A rope drum sits on the end of a 25 mm spindle in an arm trainer. Something must hold it there and, through its hub, clamp the spindle's bearings. Distances are along the axis from the hub's end face, outward.

- The spindle's end stays 0.5 inside the hub's face. It has a central M8 thread.
- The hub's face is a ring, from 25 to 34 across, at the bottom of a recess 34 across.
- A bearing closes that recess 7 mm from the face, and nothing may touch it.
- An M8 countersunk screw (90°, head 18 across) pulls with about 8 kN.
- Quantity: five a year.

Only 7 mm lie between hub and bearing, and the screw's head has to fit in them too. So this is a thick washer with the head sunk into it, turned from 6061-T6 bar, countersunk, parted off and faced.

It is 32 across, which leaves 1 mm all round in the recess, and 6 thick, which leaves 1 mm to the bearing. The 90° countersink opens to 18, so the head ends flush, and 1.5 mm of the straight 9 mm hole remains under it.

The washer bears on the hub and not on the spindle, whose end is 0.5 further in. All of the screw's pull therefore reaches the bearings. Inside its edge break it presses on a ring from 25 to 31 across, some 240 mm² without the hub's keyway, so 8 kN gives about 33 MPa, which the aluminium carries easily.

CAD program (CadQuery, mm):

```python
"""End washer. The hub's face lies at z = 15; outward, toward the bearing, is -Z."""

import cadquery as cq

HUB_SEAT = 15

result = (
    cq.Workplane("XY", origin=(0, 0, HUB_SEAT - 6))
    .circle(16)
    .extrude(6)
    .edges("%CIRCLE")
    .chamfer(0.5)
    .faces("<Z")
    .workplane()
    .cskHole(9, 18, 90)
)
```
